Where a robot's hand swings in its fork, the reducer stands out of the hand's housing, and the joint in its case needs a guard that also carries the zero pin. The datum is the housing's face, 140 mm across, on the swing axis. The reducer's case is 106.95 mm across and has its joint 10 mm above that face. The housing has six M5 threads on a 126 mm circle, the first at 30°. The zero pin has a 6 mm press shank and a 9 mm head, and belongs 64 mm from the axis at 180°. The fork's inner side passes 24 mm above the face. Drive torque does not go through this part; it sees spatter and dust. Quantity: 800 a year.

This guard only has to sit true and cover a joint, so a stepped ring is enough. It is turned from 6061 tube, because most of a solid bar would be bored away. The 107 mm bore slides over the reducer's case and centres the ring.

A flange 139 mm across and 9 mm thick takes the screws and gives the pin a reamed 6 mm hole with enough length to grip. Inside the screw circle a collar 114 mm across rises to 15 mm, so it covers the case joint by 5 mm and stays 9 mm below the fork. The M5 heads are 8.5 mm across and clear the collar by 1.75 mm. The pin's hole lies midway between two screws, where its head has room. The six 5.5 mm holes and the reamed one are drilled after turning.

The part in FreeCAD (millimetres):

```python
"""Swing ring. Its axis is the swing axis; the housing's face, on which it sits, lies at z = 48."""

import math
import FreeCAD as App
import Part
from FreeCAD import Vector

LEAD_IN = 0.5  # chamfer of every seat and spigot
CLEARANCE = {3: 3.4, 4: 4.5, 5: 5.5, 6: 6.6, 8: 9, 10: 11, 12: 13.5}
A5_GEAR_D = 107
A5_NOTCH_R = 64
SWING_R = 70
SWING_TOP = 48
SEAL_RING = 9
SEAL_RING_CIRCLE = 126


def polar(r, angle):
    return r * math.cos(math.radians(angle)), r * math.sin(math.radians(angle))


def circle(d, count, start=0):
    """Spots evenly spaced on a pitch circle."""
    return [polar(d / 2, start + 360 * k / count) for k in range(count)]


def spun(points):
    """Revolves (radius, z) points about the z axis."""
    corners = [Vector(r, 0, z) for r, z in points]
    face = Part.Face(Part.makePolygon(corners + corners[:1]))
    return face.revolve(Vector(0, 0, 0), Vector(0, 0, 1), 360)


def drill(spot, d):
    """A drill through the flange, with 1 mm to spare at both ends."""
    return Part.makeCylinder(d / 2, SEAL_RING + 2, Vector(*spot, SWING_TOP - 1))


SEAL_RING_SCREWS = circle(SEAL_RING_CIRCLE, 6, 30)

outer = SWING_R - 0.5
spigot = 114 / 2
bore = A5_GEAR_D / 2
step = SWING_TOP + SEAL_RING
top = SWING_TOP + 15

SWING_RING = [
    (outer - LEAD_IN, SWING_TOP),
    (outer, SWING_TOP + LEAD_IN),
    (outer, step - LEAD_IN),
    (outer - LEAD_IN, step),
    (spigot, step),
    (spigot, top - LEAD_IN),
    (spigot - LEAD_IN, top),
    (bore + LEAD_IN, top),
    (bore, top - LEAD_IN),
    (bore, SWING_TOP + LEAD_IN),
    (bore + LEAD_IN, SWING_TOP),
]
SWING_RING_CUTS = [drill(spot, CLEARANCE[5]) for spot in SEAL_RING_SCREWS]
SWING_RING_CUTS.append(drill((-A5_NOTCH_R, 0), 6))

result = spun(SWING_RING).cut(SWING_RING_CUTS)
Part.show(result)
```
